The left rear rotor arm of a drone is exchanged by hand, and this socket receives it. Distances run inward from the socket's face, in mm. The arm brings a spigot 17.95 across and 17 long, with two round 3 mm keys, centred 8 inside the face: one at the bottom, one 130° clockwise from it as seen from the rotor. Arms keyed at 70°, 200° or 260° must not enter. An M26 x 1.5 collar draws the arm in, and a 23 x 1.8 O-ring behind the thread, squeezed in the collar's plain mouth, 26.4 across, keeps it from shaking loose. The other end joins a carbon boom tube, 20 x 18, which starts at 20 and has a 3 mm dowel from below at 29. An electrical carrier, 14.9 across with a 11.9 tail, rests on a shoulder at 26. The rotor lifts up to 36 N, 141 outside the face. Outdoors; 120 a year.

Nearly every surface is round about one axis, so the socket is turned from 6061-T6 bar, then slotted and drilled.

The spigot's bore is 18.0, which leaves 0.05 of play. Outside, a 26 mm land takes the thread. A groove 2.6 wide, down to 23.5, holds the O-ring behind it. Two slots, 3.1 wide and 10 deep, sit at the bottom and at 130°, so the arm's angle is fixed and a wrong arm stops at its keys.

The tail is 17.8 across and 25 long, bonded in the boom. The full glue line and the anodising keep aluminium from touching carbon, which would corrode it in the damp. A 3.05 hole takes the dowel.

Inside, the bore steps from 15 to 12 at the carrier's shoulder. The weakest section is where the tail meets the boom's end: 17.8 outside, 15 inside. There 36 x 161 = 5.8 N m gives 21 MPa, a small part of the yield.

The part in build123d (millimetres):

```python
"""Boom socket B. Its face lies on z = 0 and z points out to the rotor, so distances inward are negative; x points down."""

from build123d import *

LEAD_IN = 0.5
TUBE_PLUG = 17.8
PLUG_L = 25
THREAD_D = 26
RING_GROOVE = (16, 18.6)
GROOVE_D = 23.5
SOCKET_L = 20
SPIGOT_D = 18
SPIGOT_L = 17
WAY_D = 12
SEAT_D = 15
KEY_PLAY = 0.1
KEY_AT = 8
KEY_CODES = (70, 130, 200, 260)
KEY_SLOT = KEY_AT + 2
JACK_SEAT = 26
DOWEL_D = 3
DOWEL_PLAY = 0.05
BOOM_PIN_AT = 9
CUT = Mode.SUBTRACT
BASE = (Align.CENTER, Align.CENTER, Align.MIN)


def block(x, y, z, mode=Mode.ADD):
    """A box between two values on each axis."""
    with Locations((sum(x) / 2, sum(y) / 2, sum(z) / 2)):
        Box(*(abs(b - a) for a, b in (x, y, z)), mode=mode)


def post(a, b, d, mode=Mode.ADD):
    """A round boss, or with CUT a bore, from a to b."""
    axis = Vector(b) - Vector(a)
    with Locations(Plane(a, z_dir=axis)):
        Cylinder(d / 2, axis.length, align=BASE, mode=mode)


def turned(*outline):
    """A half section (radius, z), to be revolved about z."""
    with BuildSketch(Plane.XZ) as section:
        Polygon(*outline, align=None)
    return section.sketch


code = KEY_CODES[1]

r, (near, far), end = THREAD_D / 2, RING_GROOVE, -SOCKET_L - PLUG_L
with BuildPart() as p:
    revolve(turned((SPIGOT_D / 2 + LEAD_IN, 0), (r - 1, 0), (r, -1), (r, -near), (GROOVE_D / 2, -near), (GROOVE_D / 2, -far), (r, -far), (r, -SOCKET_L), (TUBE_PLUG / 2, -SOCKET_L),
                   (TUBE_PLUG / 2, end + LEAD_IN), (TUBE_PLUG / 2 - LEAD_IN, end), (WAY_D / 2, end), (WAY_D / 2, -JACK_SEAT), (SEAT_D / 2, -JACK_SEAT), (SEAT_D / 2, -SPIGOT_L - 0.5),
                   (SPIGOT_D / 2, -SPIGOT_L - 0.5), (SPIGOT_D / 2, -LEAD_IN)))
    with Locations(Rot(0, 0, 0), Rot(0, 0, -code)):
        block((0, r + 1), (-(DOWEL_D + KEY_PLAY) / 2, (DOWEL_D + KEY_PLAY) / 2), (-KEY_SLOT, 0), CUT)
    post((0, 0, -SOCKET_L - BOOM_PIN_AT), (r, 0, -SOCKET_L - BOOM_PIN_AT), DOWEL_D + DOWEL_PLAY, CUT)

result = p.part
```
